On both axes of a tilting rotary table, a crossed roller bearing sits in a cast-iron bore and has to be held there and sealed. Depths are from the casting's outer face.
- Bearing: 130 mm outside, its outer ring's face at 14 mm. The ring must be clamped firmly, whatever small errors the depths have.
- Casting: a recess of 164 mm, 12 deep, with eight M6 threads on a 146 mm circle. Inside it, a step of 135.4 mm, 13.5 deep, takes an O-ring of 130 × 2 mm.
- Lip seal: 120 mm outside, 12 wide, flush with the outer face, round a 100 mm shaft.
- On the table's axis, a turning faceplate passes 1 mm above the outer face.
- Load: a moment of up to 600 Nm across the bearing, which tries to lift one side of the ring.
- 600 a year, in coolant and chips.

The cap does three jobs: it clamps the bearing's outer ring, closes the joint and holds the shaft seal. It is a plain ring, so I turn it from C45, drill it and oil it.

A spigot of 129.96 mm reaches the bearing at 14 mm depth, while the flange's underside stops at 11.9 mm. That leaves 0.1 mm over the casting's recess, so the screws press on the bearing as long as the depths err by less than that. The same underside closes the O-ring's space to 13.5 − 11.9 = 1.6 mm, which squeezes the 2 mm cord by 20 per cent.

The 120 mm bore takes the lip seal. Eight M6 screws hold the cap, and under 600 Nm the most loaded one sees 2 × 600 / (8 × 0.073) = 2.1 kN. Their heads sit in counterbores 6.5 mm deep, because the faceplate turns only 1 mm above. The flange is 163.5 mm across and drops into its recess with 0.25 mm all round.

The part in OpenSCAD (millimetres):

```openscad
// Bearing cap. Heights run outward, and the casting's outer face is at 64 (FRONT).

$fn = 96;

FIT = 0.04;
CLEAR = 6.6;       // M6 clearance hole
SINK = [11, 6.5];  // M6 counterbore: diameter, depth
BEARING_Z = 34;
BEARING_W = 16;
CAP_SEAT = 52;
FRONT = 64;
BEARING_D = 130;
CAP_D = 164;
CAP_GAP = 0.1;
BEARING_TOP = BEARING_Z + BEARING_W;

SCREW_CIRCLE = 146;
SCREWS = 8;

bore = 120;
spigot = BEARING_D - FIT;
d = CAP_D - 0.5;
flange = CAP_SEAT + CAP_GAP;
edge = 0.5;  // chamfer
eps = 0.01;

// Half section of the turned piece: x is the radius, y the height.
module section() {
    polygon([
        [bore / 2, BEARING_TOP],
        [spigot / 2 - edge, BEARING_TOP],
        [spigot / 2, BEARING_TOP + edge],
        [spigot / 2, flange],
        [d / 2 - edge, flange],
        [d / 2, flange + edge],
        [d / 2, FRONT - edge],
        [d / 2 - edge, FRONT],
        [bore / 2 + edge, FRONT],
        [bore / 2, FRONT - edge]
    ]);
}

module drill(d, depth) {
    translate([0, 0, -depth])
        cylinder(d = d, h = depth + eps);
}

module counterbore(through) {
    drill(CLEAR, through);
    drill(SINK[0], SINK[1]);
}

difference() {
    rotate_extrude($fn = 360) section();

    for (i = [0 : SCREWS - 1])
        rotate([0, 0, 22.5 + 360 * i / SCREWS])
            translate([SCREW_CIRCLE / 2, 0, FRONT])
                counterbore(FRONT - CAP_SEAT);
}
```
